When a circuit breaker closes, its cam must not stall as the contacts touch, so the camshaft needs a flywheel of at least 0.07 kg m². It sits on a 41 mm hexagon directly behind the cam, whose rear face is the datum; roller cheeks sweep up to 15 mm behind it and to about 40 mm from the axis, a freewheel hub bears on the flywheel at 23 mm, the freewheel's fixed ring, 154 mm across, begins at 24.5 mm, and the frame plate stands at 43 mm, with bearing rings 1.5 mm proud of it. A parallel shaft of 38 mm diameter lies 153 mm from the axis and a deck 140 mm below it; the flywheel starts and stops with every closing, 2000 times in all, and 400 are needed a year.

Inertia grows with the fourth power of the radius, so I start from the outside. The parallel shaft leaves a radius of 134 mm; 130 mm keeps 4 mm clear of it.

Along the axis the rim fills what is free, from 17 to 40 mm behind the cam. That leaves 2 mm to the roller cheeks and 1.5 mm to the bearing rings. A 158 mm recess lets the freewheel's ring stand inside the rim with 2 mm all round, so both share the same length of shaft.

Rim and web give ½π × 7850 × (0.023 × (0.130⁴ − 0.079⁴) + 0.006 × 0.079⁴) = 0.073 kg m². Nearly all of it is in the rim, so the web can be 6 mm thin. The 55 mm hub spans the full 23 mm from cam to freewheel hub and passes inside the cheeks.

C45 is dense, cheap and strong enough for the broached hexagon. Turning rim, recess and bore in one chucking keeps the wheel balanced.

CAD program (CadQuery, mm):

```python
"""Flywheel. 0.073 kg m2. It carries the cam through the contacts' touch at about 2 m/s, and keeps its dwell under the roller while the trip latch drops in."""

from math import cos, radians
import cadquery as cq

BIG_HEX = 41
HUB_CORNER = 1
REAR_Y = 78
BEARING_PROUD = 2
INNER_REAR = REAR_Y - BEARING_PROUD
CAM_Y = 35
FLYWHEEL_D, FLYWHEEL_Y, FLYWHEEL_RECESS, SPRAG = 260, (52, 75), 158, (87.29, 103.96, 16)  # races and width of the sprag cage DC8729A
SPRAG_HUB_L = SPRAG[2] + 2
COLLAR_D = 55

(face, back), web, r = [y - CAM_Y for y in FLYWHEEL_Y], INNER_REAR - SPRAG_HUB_L - CAM_Y, FLYWHEEL_RECESS / 2

hub_bore = (
    cq.Workplane("XY")
    .polygon(6, BIG_HEX / cos(radians(30)))
    .extrude(INNER_REAR - CAM_Y)
    .edges("|Z")
    .fillet(HUB_CORNER)
)

result = (
    cq.Workplane("XZ")
    .moveTo(0, 0)
    .lineTo(COLLAR_D / 2, 0)
    .lineTo(COLLAR_D / 2, face - 1)
    .tangentArcPoint((1, 1))
    .lineTo(FLYWHEEL_D / 2, face)
    .lineTo(FLYWHEEL_D / 2, back)
    .lineTo(r, back)
    .lineTo(r, web + 1)
    .tangentArcPoint((-1, -1))
    .lineTo(0, web)
    .close()
    .revolve(360, (0, 0, 0), (0, 1, 0))
    .cut(hub_bore)
)
```
